Four uprights form the corners of a robot's trunk; we build eight a year. All four should be the same piece.

Heights are measured from the hip axes. Each upright leans outward by 6°, along the edge of the trunk's front or rear plate. That plate lies on its outer side, with M3 screws at heights 130, 190, 250 and 310 mm; the plate comes off often, and nobody can reach behind it. On the opposite side, 15.9 mm further in, are the ends of the frame's plates: the pelvis, with M3 threads at 79 and 95 mm, and the shoulder, at 338 and 354 mm.

When a handler catches the falling robot, a rear upright is pulled with about 120 N. The uprights show at the sides and should be black.

A pull of 120 N is next to nothing, so the fixings decide this part. The 15.9 mm between the two planes is the size of standard 5/8 inch square tube. I saw it from 6061 tube with a 1.2 mm wall and only drill it; nothing needs milling. The frame pulls on the inner wall, 7.9 mm off the tube's middle, so bending adds to the tension; even so, the stress through the bolt holes is at most about 6 MPa.

The bolts to the frame must press on the inner wall, or they would crush the tube. So the inner wall has 3.4 mm holes, and the outer wall has 6.5 mm ones opposite, through which an M3 cap head and its key pass.

The removable plate needs lasting threads, and 1.2 mm of aluminium gives none. Four 5 mm holes with small countersinks take blind rivet nuts that sit flush under the plate.

The holes are spaced along the slope, so heights are divided by cos 6°. The tube is 298 mm long and ends about 10 mm beyond the outermost bolts. It is anodised black after drilling.

The part in build123d (millimetres):

```python
"""Trunk post. z runs up along its slope, from a height of 50 mm above the hip axes; the removable plate lies toward -y, the frame toward +y."""

import math
from dataclasses import dataclass
from build123d import *

REAMER_STOCK = 0.2
DRILL_POINT = 0.3
PITCH = {2: 0.4, 2.5: 0.45, 3: 0.5, 4: 0.7, 5: 0.8}
CLEARANCE = {2: 2.4, 2.5: 2.9, 3: 3.4, 4: 4.5, 5: 5.5}
SUNK_HEAD = 2.24  # ISO 10642 head, in screw diameters
CHEST_BOTTOM = 50
CHEST_TAPER = 6
CHEST_SCREW_Z = (130, 190, 250, 310)
POST, POST_WALL, POST_Z = 15.875, 1.2, (68, 364)  # 5/8 inch square tube
RIVET_NUT_D = 5
RIVET_NUT_HEAD = 6
PELVIS_BOLT_Z, SHOULDER_BOLT_Z, BOLT_ACCESS = (79, 95), (338, 354), 6.5
Y = Vector(0, 1, 0)
Z = Vector(0, 0, 1)
BELOW = (Align.CENTER, Align.CENTER, Align.MAX)


def along_post(z):
    return (z - CHEST_BOTTOM) / math.cos(math.radians(CHEST_TAPER))


@dataclass(frozen=True)
class Holes:
    """Like holes: their mouths, the way they go in and their finished size. Threads are plain, at the major diameter."""
    what: str
    points: list
    way: Vector
    d: float
    depth: float
    kind: str = "drilled"  # or "reamed", "tapped", "slotted"; or with a flat floor "bored", "counterbored"
    sink: float = 0  # diameter of the countersink or lead-in
    blind: bool = False

    @property
    def core(self):
        return self.d - PITCH[self.d]

    @property
    def core_depth(self):
        return self.depth + 3 * PITCH[self.d]


def clear(what, size, points, depth, way=-Z, sunk=False):
    return Holes(what, points, way, CLEARANCE[size], depth, sink=SUNK_HEAD * size * sunk)


def drill(*sets):
    """Cuts holes into the piece that is being built."""
    for holes in sets:
        with Locations(*[Plane(point, z_dir=-holes.way) for point in holes.points]):
            Cylinder(holes.d / 2, holes.depth, align=BELOW, mode=Mode.SUBTRACT)
            if holes.blind and holes.kind == "tapped":
                Cylinder(holes.core / 2, holes.core_depth, align=BELOW, mode=Mode.SUBTRACT)
            if holes.blind and holes.kind == "reamed":
                with Locations((0, 0, -holes.depth)):
                    Cone(0, (holes.d - REAMER_STOCK) / 2, DRILL_POINT * (holes.d - REAMER_STOCK), align=BELOW, mode=Mode.SUBTRACT)
            if holes.sink:
                Cone(holes.d / 2, holes.sink / 2, (holes.sink - holes.d) / 2, align=BELOW, mode=Mode.SUBTRACT)


POST_ACCESS = Holes("key access", [(0, -POST / 2, along_post(z)) for z in PELVIS_BOLT_Z + SHOULDER_BOLT_Z], Y, BOLT_ACCESS, POST_WALL)
POST_BOLTS = clear("frame bolts", 3, [(0, POST / 2 - POST_WALL, along_post(z)) for z in PELVIS_BOLT_Z + SHOULDER_BOLT_Z], POST_WALL, Y)
POST_NUTS = Holes("rivet nuts", [(0, -POST / 2, along_post(z)) for z in CHEST_SCREW_Z], Y, RIVET_NUT_D, POST_WALL, sink=RIVET_NUT_HEAD)

with BuildPart() as part:
    with BuildSketch(Plane.XY.offset(along_post(POST_Z[0]))):
        Rectangle(POST, POST)
        Rectangle(POST - 2 * POST_WALL, POST - 2 * POST_WALL, mode=Mode.SUBTRACT)
    extrude(amount=along_post(POST_Z[1]) - along_post(POST_Z[0]))
    drill(POST_ACCESS, POST_BOLTS, POST_NUTS)

result = part.part
```
